Access to the left aileron's servo is from under the wing, and the servo should come out with its lid.

- Datum: the servo's output axis, which runs spanwise about 12 mm inside the wing's lower skin. The wing is about 30 mm deep there.
- Servo: case 40.4 x 20 mm, lying on its side and inboard of its arm; ear holes on 49.5 x 10 mm for 2.9 mm tapping screws. The ears' seat is 14.5 mm inboard of the arm's plane.
- The 27 mm arm points down out of the wing, leaning 5.4° forward at neutral, and swings by ±20° from there.
- Opening in the lower skin: 74.6 x 64.6 mm, corners R6.3, centred 10.1 mm ahead of the axis and 18 mm inboard of the arm's plane.
- A ledge round it lies 1.53 mm under the skin's outside, with pilots for 2.2 mm screws on 65 x 55 mm. It leaves 62 x 52 mm open, corners R12.
- Load: 119 N at the arm's end.
- Weather and airflow outside.
- 80 a year.

Lid and servo mount are one piece here, so once the rod is off, four screws release the servo. A curved plate with posts inside and only 80 a year suits nylon powder printing: PA12 is tough and takes tapping screws.

The plate is 74 x 64 mm, 0.3 mm clear all round, and 1.5 mm thick. It follows the wing's curve, so it fills the opening down to the ledge and lies flush.

Two posts, 9 mm square in plan, stand 40.8 mm apart and hold the case with 0.2 mm of play at each end. The servo's ears screw to them through 2.3 mm pilots. The posts' feet are trimmed to end within the plate, and their tops stay at least 6 mm short of the upper skin.

The arm comes through a 28 x 9 mm slot. It is long enough for the swing, but it isn't sealed, so some rain gets in.

Four 2.5 mm holes have 5 mm flats just under the surface, so that the screw heads bear squarely on the curved plate.

The model, in FreeCAD:

```python
"""Left wing servo cover, where it lies in the wing: x aft from the root's leading edge, y to the right from the aircraft's middle, z up.
The servo's axis meets the arm's plane at (297.4, -1282.5, 7.8)."""

import math
import FreeCAD as App
import Part
from FreeCAD import Vector

UPPER, LOWER = 1, -1
FAR = 2000  # a cut that goes right through
SEAM = 0.3  # glue line between two formed halves
PLAY = 0.2  # added to a plywood slot or a printed seat
ROOT_Y, TIP_Y = 142, 1800
ROOT_CHORD, TIP_CHORD, TIP_SETBACK, TIP_THINNING = 378, 260, 184, 0.85
WING_FOIL = {UPPER: (0.22, 0.36, 0.24), LOWER: (0.13, 0.02, 0.05)}  # weights of a flat-bottomed section of 13%
WING_WALL = 0.7
AILERON_Y, AILERON_HORN_Y, AILERON_HINGE_Z, AILERON_LINK, AILERON_SERVO_Z = 1060, 1280, 6.2, 60, 7.8
FLAP_CHORD = 66
HINGE_SWEEP = math.degrees(math.atan((TIP_SETBACK + TIP_CHORD - ROOT_CHORD) / (TIP_Y - ROOT_Y)))
SERVO_CASE = (40.4, 20)
SERVO_AXIS = 10.1
SERVO_HOLES = (49.5, 10)
SERVO_ARM_Z = 14.5
SERVO_MID = SERVO_AXIS - SERVO_CASE[0] / 2
SERVO_POST = (9, 9)
COVER = (74, 64)
COVER_Y = 18
COVER_DEPTH = 0.8
COVER_SCREWS = (65, 55)
COVER_SLOT = (28, 9)
COVER_R = 6
PILOT = {2.9: 2.3}  # for tapping screws


def wing_at(y):
    """Leading edge, chord, depth and section of the wing's mould at y."""
    t = (abs(y) - ROOT_Y) / (TIP_Y - ROOT_Y)
    return TIP_SETBACK * t, ROOT_CHORD + (TIP_CHORD - ROOT_CHORD) * t, ROOT_CHORD + (TIP_CHORD * TIP_THINNING - ROOT_CHORD) * t, WING_FOIL


def foil_point(station, s, side, offset=0.0):
    """x and z at the fraction s of the chord, offset outward from the mould."""
    lead, chord, depth, foil = station
    nose, middle, tail = foil[side]

    def point(u):
        s = u * u
        return chord * s, depth * u * (1 - s) * (nose * (1 - s) ** 2 + 2 * middle * s * (1 - s) + tail * s * s)

    u = math.sqrt(s)
    (x, z), (x0, z0), (x1, z1) = point(u), point(u - 0.001), point(u + 0.001)
    run = math.hypot(x1 - x0, z1 - z0)
    nx, nz = (z0 - z1) / run, (x1 - x0) / run
    rise = nz + (nx * s) ** 2 / nz if s else 0  # the offset turns upright toward the trailing edge, which is cut square
    return lead + x + offset * nx * (1 - s * s), side * (SEAM / 2 + z + offset * rise)


def foil_z(station, x, side, offset=0.0):
    return foil_point(station, (x - station[0]) / station[1], side, offset)[1]


def foil_curve(y, side, offset, end=1.0, start=0.0):
    u0, u1 = math.sqrt(start), math.sqrt(end)
    points = []
    for k in range(17):
        s = (u0 + (u1 - u0) * k / 16) ** 2
        x, z = foil_point(wing_at(y), s, side, offset)
        points.append(Vector(x, y, z))
    curve = Part.BSplineCurve()
    curve.interpolate(Points=points, Parameters=[float(k) for k in range(len(points))])
    return curve.toShape(), points[0], points[-1]


def between(a, b):
    """The outline between two curves that run the same way."""
    (edge_a, a0, a1), (edge_b, b0, b1) = a, b
    return Part.Wire([edge_a, Part.makeLine(a1, b1), edge_b, Part.makeLine(b0, a0)])


def panel(y0, y1, offset, end=1.0):
    """A length of a wing panel as a solid."""
    sections = [between(*[foil_curve(y, side, offset, end) for side in (UPPER, LOWER)]) for y in (y0, y1)]
    return Part.makeLoft(sections, True, True)


def panel_layer(y0, y1, side, outer, inner, end=1.0, start=0.0):
    """A layer along one face of a panel, between two offsets from its mould."""
    sections = [between(*[foil_curve(y, side, offset, end, start) for offset in (outer, inner)]) for y in (y0, y1)]
    return Part.makeLoft(sections, True, True)


def corners_of(width, height):
    return [(x * width / 2, y * height / 2) for x in (-1, 1) for y in (-1, 1)]


def slot(length, width, height):
    """A round-ended slot about the origin, from z = 0 up."""
    r = width / 2
    a = length / 2 - r
    outline = Part.Wire([
        Part.makeLine(Vector(-a, -r, 0), Vector(a, -r, 0)),
        Part.Arc(Vector(a, -r, 0), Vector(a + r, 0, 0), Vector(a, r, 0)).toShape(),
        Part.makeLine(Vector(a, r, 0), Vector(-a, r, 0)),
        Part.Arc(Vector(-a, r, 0), Vector(-a - r, 0, 0), Vector(-a, -r, 0)).toShape(),
    ])
    return Part.Face(outline).extrude(Vector(0, 0, height))


hand = -1  # the way along y that the case lies

# On the aileron's hinge, with its y along the hinge
hinge_y = (AILERON_Y + TIP_Y) / 2
lead, chord, _, _ = wing_at(hinge_y)
hinge = App.Placement(Vector(lead + chord - FLAP_CHORD, hinge_y, AILERON_HINGE_Z), App.Rotation(Vector(0, 0, 1), -HINGE_SWEEP))

# On the aileron servo's axis, in the plane of its arm
bay = hinge * App.Placement(Vector(-AILERON_LINK, AILERON_HORN_Y - hinge_y, AILERON_SERVO_Z - AILERON_HINGE_Z), App.Rotation())
y0, y1 = bay.Base.y - COVER[0], bay.Base.y + COVER[0]

# The servo's own frame in its bay: it lies on its side, with the output toward the arm's plane
servo = bay * App.Placement(Vector(0, hand * SERVO_ARM_Z, 0), App.Rotation(Vector(1, 0, 0), 90 * hand))

# Posts
post_width = SERVO_CASE[1] + 6
boxes = []
for way in (-1, 1):
    x = SERVO_MID + way * (SERVO_CASE[0] + SERVO_POST[0] + 2 * PLAY) / 2
    corner = Vector(x - SERVO_POST[0] / 2, -hand * 4 - post_width / 2, -SERVO_POST[1])
    boxes.append(Part.makeBox(SERVO_POST[0], post_width, SERVO_POST[1], corner))
posts = boxes[0].fuse(boxes[1])
for x, y in corners_of(*SERVO_HOLES):
    posts = posts.cut(Part.makeCylinder(PILOT[2.9] / 2, SERVO_POST[1], Vector(SERVO_MID + x, y, -SERVO_POST[1])))
posts = posts.transformed(servo.toMatrix())
posts = posts.common(panel(y0, y1, -COVER_DEPTH / 2, 0.8))

# Cover
block = Part.makeBox(COVER[0], COVER[1], 2 * FAR, Vector(SERVO_MID - COVER[0] / 2, hand * COVER_Y - COVER[1] / 2, -FAR))
block = block.makeFillet(COVER_R, [e for e in block.Edges if e.BoundBox.ZLength > FAR])
cover = panel_layer(y0, y1, LOWER, WING_WALL, -COVER_DEPTH, 0.8, 0.1)
cover = cover.common(block.transformed(bay.toMatrix()))

arm_slot = slot(*COVER_SLOT, 2 * FAR).translated(Vector(0, 0, -FAR))
cover = cover.cut(arm_slot.transformed(bay.toMatrix()))

# Seats of the cover's four screws, on flats just under its outside
for x, y in corners_of(*COVER_SCREWS):
    point = bay.multVec(Vector(SERVO_MID + x, hand * COVER_Y + y, 0))
    z = foil_z(wing_at(point.y), point.x, LOWER, WING_WALL - 0.25)
    cover = cover.cut(Part.makeCylinder(2.5 / 2, 8, Vector(point.x, point.y, z - 4)))
    cover = cover.cut(Part.makeCylinder(5 / 2, 2, Vector(point.x, point.y, z - 2)))

cover = cover.fuse(posts).removeSplitter()

# The left wing's cover mirrors the right one's
result = cover.mirror(Vector(0, 0, 0), Vector(0, 1, 0))
Part.show(result)
```
